Two of these pieces hold a robot's front bumper bar, 606 mm long and 20 mm tall, ahead of a 3 mm aluminium plate, so that its safety edge meets obstacles before the shell does. The bar's back stands 11 mm from the plate's face; M6 screws, 180 mm apart at the bar's mid-height, come through the plate from behind and are tightened into the bar. If the edge fails to stop the robot, its full drive force of 1.9 kN may push in line with one screw; the place is open to splash and in plain view, and 400 are needed a year.

What matters here is an even length and a broad foot, because the bar overhangs each screw by more than 200 mm and tries to rock. I turn the piece from 6061 bar, faced square at 11 mm, and powder-coat it to match the bumper. Both end faces are masked, because a coat there would make the length uneven and creep under the screw's clamp.

The outside is 16 mm. That is the widest round size that still stays 2 mm inside the bar's upper and lower edges, so it hardly shows and catches nothing. The 6.6 mm bore clears the M6 screw.

With its edges chamfered, 136 mm² of end face remains. The largest load on it is the screw's own clamp, about 10 kN for a fully tightened M6 of class 8.8. The push adds 1.9 kN in line with the screw, or at the bar's end up to 1.9 × 393 / 180 = 4.1 kN, if the bar does not bend first. Together, 14.1 kN gives 104 MPa, which crushes neither the spacer (6061-T6 yields near 275 MPa) nor the plate (5052-H32, near 190 MPa). A 12 mm tube, with 54 mm² of end face, would press on the plate with 260 MPa and dent it, and would give the bar a narrower foot against rocking.

The part in build123d (millimetres):

```python
"""Bumper spacer."""

from build123d import *

CLEAR = {3: 3.4, 4: 4.5, 5: 5.5, 6: 6.6, 8: 9, 12: 13}
LEAD_IN = 0.5
BUMPER_GAP = 11


def stepped(start, *steps, bore=False, edge=LEAD_IN):
    """A stepped shaft or bore from (diameter, end z) pairs, its outside corners chamfered."""
    way = -1 if bore else 1
    sizes = [None, *(d for d, _ in steps), None]
    points, z = [], start
    for k, (d, end) in enumerate(steps):
        low, high = (other is None or way * (d - other) > 2 * edge for other in (sizes[k], sizes[k + 2]))
        points += [(d / 2 - way * edge, z), (d / 2, z + edge)] if low else [(d / 2, z)]
        ramp = edge if abs((sizes[k + 2] or 0) - d) < 0.1 else 0  # leads onto a press seat
        points += [(d / 2, end - edge), (d / 2 - way * edge, end)] if high else [(d / 2, end - ramp)]
        z = end
    return points


BUMPER_SPACER_SECTION = stepped(0, (16, BUMPER_GAP)), stepped(0, (CLEAR[6], BUMPER_GAP), bore=True, edge=0.3)


def turned(outside, inside=None):
    """Half section of a turned piece."""
    inside = inside or [(0, outside[0][1]), (0, outside[-1][1])]
    with BuildSketch(Plane.XZ) as section:
        Polygon(*outside, *reversed(inside), align=None)
    return section.sketch


section = BUMPER_SPACER_SECTION

with BuildPart() as piece:
    revolve(turned(*section), Axis.Z)

result = piece.part
```
